Three of these keep a wall bed cabinet from tipping forward when the bed comes down. Each joins the cabinet's top board to the wall behind it.

The board's upper face is level and meets the wall. It has two pilot holes for 4.2 mm screws, 80 mm apart and 35 mm from the wall. Into the wall go two 6 mm anchor screws, drilled on site, square to the wall, with a drill 70 mm across its body that must pass over the board and the screw heads. Holes in masonry wander a few millimetres sideways.

The three share a forward pull of 310 N; assume that one has worked loose. There are 320 mm of height free above the board. Dry room, out of sight, 3,000 a year.

With one bracket loose, each of the others takes 155 N. I use an angle of 4 mm S235 steel, laser cut, bent once and zinc plated. It is 110 mm wide, with a 70 mm foot on the board and a 65 mm leg on the wall.

The anchor holes sit 45 mm above the board. A drill of 35 mm radius then clears it by 10 mm, and the screw heads too. That height is also the lever: 155 N × 41 mm is 6.4 N·m at the bend, about 22 MPa over 110 x 4 mm.

The anchor holes are horizontal slots, 6.6 x 16, which allow almost 5 mm either way. The foot has plain 4.5 mm holes. The inside bend radius equals the thickness, and all holes are clear of the bend. Outer corners are rounded by 4 mm.

CAD program (CadQuery, mm):

```python
"""Angle bracket."""

import cadquery as cq

ANGLE_T = 4
ANGLE_W = 110
ANGLE_FOOT = 70
ANGLE_LEG = 65
ANGLE_PITCH, ANGLE_FOOT_HOLE, ANGLE_LEG_HOLE, ANCHOR_HOLE, ANCHOR_SLOT = 80, 35, 45, 6.6, 16  # for two 6 mm wall anchors, with room for the drill
SCREW_HOLE = 4.5
BOTH = (-1, 1)  # left and right

angle = (
    cq.Workplane("YZ")
    .polyline([(0, 0), (ANGLE_FOOT, 0), (ANGLE_FOOT, ANGLE_T), (ANGLE_T, ANGLE_T), (ANGLE_T, ANGLE_LEG), (0, ANGLE_LEG)])
    .close()
    .extrude(ANGLE_W / 2, both=True)
)
angle = angle.edges(cq.selectors.NearestToPointSelector((0, ANGLE_T, ANGLE_T))).fillet(ANGLE_T)
angle = angle.edges(cq.selectors.NearestToPointSelector((0, 0, 0))).fillet(2 * ANGLE_T)
angle = angle.edges("(|Z and >Y) or (|Y and >Z)").fillet(ANGLE_T)
angle = (
    angle.copyWorkplane(cq.Workplane("XY"))
    .pushPoints([(s * ANGLE_PITCH / 2, ANGLE_FOOT_HOLE) for s in BOTH])
    .circle(SCREW_HOLE / 2)
    .cutBlind(ANGLE_T)
)
angle = (
    angle.copyWorkplane(cq.Workplane("XZ"))
    .pushPoints([(s * ANGLE_PITCH / 2, ANGLE_LEG_HOLE) for s in BOTH])
    .slot2D(ANCHOR_SLOT, ANCHOR_HOLE)
    .cutBlind(-ANGLE_T)
)

result = angle
```
